Needed 900 times a year, this plug closes the outer end of a gripper's air cylinder at up to 0.7 MPa and stops the piston at the end of its stroke. A 35 mm circlip holds it from outside. Going inward from the circlip's inner face, the bore is 35 mm wide to a shoulder at 1.7 mm, then narrows by a lead-in to 33 mm from 3.2 to 11 mm; air enters through a window in the wall between 7.5 and 10.5 mm, the piston's flat end must stop at 10.5 mm, and the seal is an O-ring 29.5 x 2.

Pressure pushes the plug outward with 0.7 × 855 = 600 N, which the circlip takes, so 6061 aluminium is enough, turned from bar and clear anodised.

A flange 34.9 mm across and 1.5 mm thick sits in the 1.7 mm between shoulder and circlip. The 0.2 mm of float makes sure that the circlip can always spring into its groove. The body is 32.9 mm across and ends at 7.5 mm, where the air window begins. Its groove, 29.8 mm at the floor, squeezes the O-ring by 20% in the 33 mm bore.

A nose 20 mm across and 3 mm long reaches on to 10.5 mm and stops the piston there. Being narrower than the bore, it leaves a ring-shaped space in front of the window, so air can reach the piston and push it back.

The model, in CadQuery:

```python
"""Bore plug. Along z from the inner face of its spigot; the nose stops the piston."""

import cadquery as cq

STROKE = 12
EDGE = 0.3
BORE_FLOOR_U = 12
RING_U = 78.5
PISTON_L = 44
PLUG_D, PLUG_L = 32.9, 7.5
PLUG_FLANGE_D, PLUG_FLANGE_T = 34.9, 1.5
PLUG_U = RING_U - PLUG_L
PLUG_NOSE_D, PLUG_NOSE_L = 20, PLUG_U - BORE_FLOOR_U - PISTON_L - STROKE
PLUG_GROOVE_D, PLUG_GROOVE_W, PLUG_GROOVE_Z = 29.8, 2.7, 2.6

spigot = (
    cq.Workplane("XY")
    .circle(PLUG_D / 2)
    .extrude(PLUG_L - PLUG_FLANGE_T)
    .faces("<Z")
    .chamfer(EDGE)
)
nose = (
    cq.Workplane("XY", origin=(0, 0, -PLUG_NOSE_L))
    .circle(PLUG_NOSE_D / 2)
    .extrude(PLUG_NOSE_L)
    .faces("<Z")
    .chamfer(EDGE)
)
flange = (
    cq.Workplane("XY", origin=(0, 0, PLUG_L - PLUG_FLANGE_T))
    .circle(PLUG_FLANGE_D / 2)
    .extrude(PLUG_FLANGE_T)
    .faces(">Z")
    .chamfer(EDGE)
    .faces("<Z")
    .chamfer(EDGE / 2)
)
groove = (
    cq.Workplane("XY", origin=(0, 0, PLUG_GROOVE_Z - PLUG_GROOVE_W / 2))
    .circle(PLUG_D)
    .circle(PLUG_GROOVE_D / 2)
    .extrude(PLUG_GROOVE_W)
)

result = spigot.union(nose).union(flange).cut(groove)
```
